Please design the support for the input shaft of a robot's last wrist reducer. Take the rear face of the reducer case as zero.

The shaft runs in two 688 bearings (8 × 16 × 5), lying 0 to 5 and 16.5 to 21.5 mm behind zero. A mitre gear, its back 28 mm behind zero, pushes about 40 N sideways and 10 N toward the reducer, at up to 5,000 rpm. The wrist housing has a 62 mm H7 bore with a shoulder 4 mm behind zero, then a 34 mm gear room. Eight M3 reducer screws on a 55 mm circle, the first at 22.5°, pass into that shoulder. Ahead of zero the wave generator's hub is 12.5 mm across, and widens to 46 mm at 3 mm. Grease must pass between gear room and reducer. Build rate: 500.

The shaft has to share the reducer's axis, so the piece is turned from 6061 bar with its 61.96 mm pilot and its bearing bore made in one set-up. A 4 mm flange fills the gap between the housing's shoulder and the reducer, and the reducer's own eight screws clamp it; it needs none of its own.

Both bearings slide into one 16.01 mm bore from the gear's side. The gear pushes them toward the reducer, so the shoulder, a lip with a 14 mm hole, stands at that end. It projects 1.5 mm, which leaves 1.5 mm to the wide part of the wave generator. A snap-ring groove 16.8 mm across shuts the bearings in from behind.

The barrel is 24 mm outside: 4 mm of wall, and 5 mm of free room round it for grease. Four 3.4 mm holes on a 30 mm circle carry the grease through the flange. Anodising finishes it.

The part in CadQuery (millimetres):

```python
"""Bearing carrier, turned about z. The rear face of the reducer case, the brief's zero, is at z = 50; the reducer lies toward +z and the mitre gear toward -z."""

import cadquery as cq

PLAY = 0.04
SLIDING = 0.01
LEAD = 0.3  # lead-in chamfers
CLEAR = {3: 3.4}
J6_SEAT = 46
INNER_BEARING = 28.5
BEARINGS = {"688": (8, 16, 5)}
SNAP_GROOVE = (0.4, 1.1)
CASE_D = 62
CASE_SCREWS = (55, 8, 22.5)  # circle, count, first angle

LIP, MOUTH = 1.5, INNER_BEARING - 3  # the shoulder behind a shaft's bearings, and the open end of the J6 bores
J6_CASE_X = J6_SEAT + 4

HUB_D = 24
END = J6_CASE_X + LIP
d = BEARINGS["688"][1]

# The bearings slide in from the gear's side, as far as the shoulder that takes its thrust
body = (
    cq.Workplane("XY", origin=(0, 0, MOUTH))
    .circle(HUB_D / 2)
    .extrude(END - MOUTH)
    .union(cq.Workplane("XY", origin=(0, 0, J6_SEAT)).circle((CASE_D - PLAY) / 2).extrude(J6_CASE_X - J6_SEAT))
    .cut(cq.Workplane("XY", origin=(0, 0, MOUTH)).circle((d + SLIDING) / 2).extrude(J6_CASE_X - MOUTH))
    .cut(cq.Workplane("XY", origin=(0, 0, J6_CASE_X)).circle(round(0.87 * d) / 2).extrude(LIP))
)

# square outside corners broken: the lip's bore, the flange, the mouth and the lip's rim
body = (
    body.edges(cq.selectors.RadiusNthSelector(0)).chamfer(LEAD)
    .edges(cq.selectors.RadiusNthSelector(-1)).chamfer(LEAD)
    .faces("<Z").edges().chamfer(LEAD)
    .faces(">Z").edges(cq.selectors.RadiusNthSelector(-1)).chamfer(LEAD)
)

# a snap ring before the first bearing shuts them in, with 0.1 of end play
groove = (
    cq.Workplane("XY", origin=(0, 0, INNER_BEARING - SNAP_GROOVE[1]))
    .circle(d / 2 + SNAP_GROOVE[0])
    .extrude(SNAP_GROOVE[1])
)

circle, count, start = CASE_SCREWS
screw_holes = (
    cq.Workplane("XY", origin=(0, 0, J6_CASE_X))
    .polarArray(circle / 2, start, 360, count)
    .circle(CLEAR[3] / 2)
    .extrude(-5)
)
grease_ways = (
    cq.Workplane("XY", origin=(0, 0, J6_CASE_X))
    .polarArray(30 / 2, 0, 360, 4)
    .circle(CLEAR[3] / 2)
    .extrude(-5)
)

result = body.cut(groove).cut(screw_holes).cut(grease_ways)
```
